Under a quadcopter's main circuit board goes a cover that protects it, lets its heat out and holds two small items. In mm from the floor under the rotors' centre (x left, y aft, z up), it meets the body's flat underside at z 29.3 and four screw bosses that end at z 24.4, at (±13.2, -47.2) and (±11, 30.5). The board's lower face is at z 25.2, with parts and plugs beneath it; drivers and regulators lie round y -30, -16 and 11. A flow camera of 9 x 9 x 4.2 mm with a 5 mm lens looks down at (0, 27.5). A 6 x 6 x 2 mm foam pad must press 0.5 mm on to a pressure sensor at (-11, 0), which puts the pad's seat at z 22.75. A tilting camera turns ahead of y -56, and the channel of the battery's latch hangs from the body behind y 37.9. Low mass matters; 100,000 a year, dry use.

This is a shallow ABS tray, moulded with one straight pull. Its floor is 1.05 mm thick to save mass and lies at z 20.5, which leaves 3.6 mm under the board for parts and plugs. The sides lean 30° below a 0.9 mm upright land. The front edge stops at y -53.5, clear of the tilting camera.

Three rows of nine slots, 11 x 1.4 mm each, lie under the drivers and regulators and open about 400 mm² for air.

The flow camera drops into a 9.2 mm nest and looks through a 5.3 mm hole. The foam pad has a raised nest, because its seat lies above the floor; the nest is cored out from below so that it doesn't become a thick lump. Screw heads are sunk in 3.6 mm wells. Each well has a 5.8 mm round boss that stands out of the cover's leaning end, down to z 20.5 and widening upward for the pull, which puts 1 mm of wall round the well. Without it, the two front wells break through the leaning front by 0.1 mm at the floor and leave a feather edge above, and the rear two keep only 0.6 mm of wall at the floor.

The part in CadQuery (millimetres):

```python
"""Belly cover."""

from math import radians, tan
import cadquery as cq

UP = (0, 0, 1)
DOWN = (0, 0, -1)
SIDES = (1, -1)  # left, right
PANEL = 1.05
DRAFT = 0.7
COVE = 0.6
BIG_CLEAR = 1.9
BIG_SINK = 3.6
FLOOR = 29.3
BELLY, BELLY_LAND = 20.5, 0.9
BELLY_SCREWS, BELLY_SCREW_Z = [(13.2, -47.2), (11, 30.5)], 23.3
BELLY_PLAN = [(22, -53.5), (22, 15), (20.8, 37.5)]
MAIN_AT = (0, -10.5, 26.2)
BAROMETER = (11, 10.5)
FOAM = 6
FOAM_AT = (-BAROMETER[0], BAROMETER[1] + MAIN_AT[1], BELLY + 2.25)
FLOW_Y = 27.5


def peg(at, d, length, way=UP, draft=DRAFT):
    """A round boss that is d across at its start and narrows by the draft along its way."""
    end = d / 2 - length * tan(radians(draft))
    return cq.Solid.makeCone(d / 2, end, length, cq.Vector(*at), cq.Vector(*way))


def block(x, y, z0, z1, width, length, r=0):
    """A block centred on x and y, from z0 up to z1, with its upright edges rounded."""
    body = cq.Workplane(origin=(x, y, z0)).box(width, length, z1 - z0, centered=(True, True, False))
    return body.edges("|Z").fillet(r) if r else body


def both(half):
    """A left half's corners, closed by their mirror images."""
    return [*half, *[(-x, y) for x, y in reversed(half)]]


def pairs(*places):
    return [(s * x, y) for x, y in places for s in SIDES]


def tub(half, r, bottom):
    """An upright land below the floor, then walls that lean in down to the bottom."""
    points = both(half)
    plan = cq.Sketch().polygon([*points, points[0]]).vertices().fillet(r)
    land = FLOOR - BELLY_LAND
    lean = cq.Workplane(origin=(0, 0, land)).placeSketch(plan).extrude(bottom - land, taper=30)
    return cq.Workplane(origin=(0, 0, FLOOR)).placeSketch(plan).extrude(-BELLY_LAND).union(lean)


def belly_room():
    rim = 1.15
    plan = [(x - rim, y - rim * (y > 0) + rim * (y < -50)) for x, y in BELLY_PLAN]
    room = tub(plan, 7.3 - rim, BELLY + PANEL).faces("<Z").edges().fillet(2 * COVE)
    for x, y in pairs(*BELLY_SCREWS):
        room = room.cut(peg((x, y, BELLY_SCREW_Z + 1.1), 5.8, 3.5, DOWN, -1))
    # nest of the flow camera
    room = room.cut(block(0, FLOW_Y + 2.5, BELLY, BELLY + 3.5, 11.4, 11))
    room = room.union(block(0, FLOW_Y, BELLY + 1.1, BELLY + 4, 9.2, 9.2))
    # nest of the foam pad
    x, y, z = FOAM_AT
    room = room.cut(block(x, y, BELLY, z + 0.6, FOAM + 2.4, FOAM + 2.4, r=1.6))
    return room.union(block(x, y, z, BELLY + 4, FOAM + 0.4, FOAM + 0.4, r=0.6))


cover = tub(BELLY_PLAN, 7.3, BELLY)
for x, y in pairs(*BELLY_SCREWS):  # wall round the screws' wells, where the ends lean in
    cover = cover.union(cq.Workplane(obj=peg((x, y, BELLY), 5.8, BELLY_SCREW_Z - BELLY, draft=-DRAFT)))
cover = cover.cut(belly_room())
for x, y in pairs(*BELLY_SCREWS):
    cover = cover.cut(peg((x, y, BELLY_SCREW_Z), BIG_SINK, 3, DOWN, -1))
    cover = cover.cut(cq.Workplane(origin=(x, y, BELLY_SCREW_Z)).circle(BIG_CLEAR / 2).extrude(2))
cover = cover.cut(cq.Workplane(origin=(0, FLOW_Y, BELLY)).circle(5.3 / 2).extrude(2))
cover = cover.cut(block(*FOAM_AT[:2], BELLY, BELLY + PANEL, FOAM, FOAM, r=1))  # cores out the pad's nest

# cooling slots under the drivers and regulators
slots = (
    cq.Workplane(origin=(0, 0, BELLY))
    .pushPoints([(3.4 * i, y) for y in (-30, -16, 11) for i in range(-4, 5)])
    .slot2D(11, 1.4, 90)
    .extrude(PANEL)
)

result = cover.cut(slots)
```
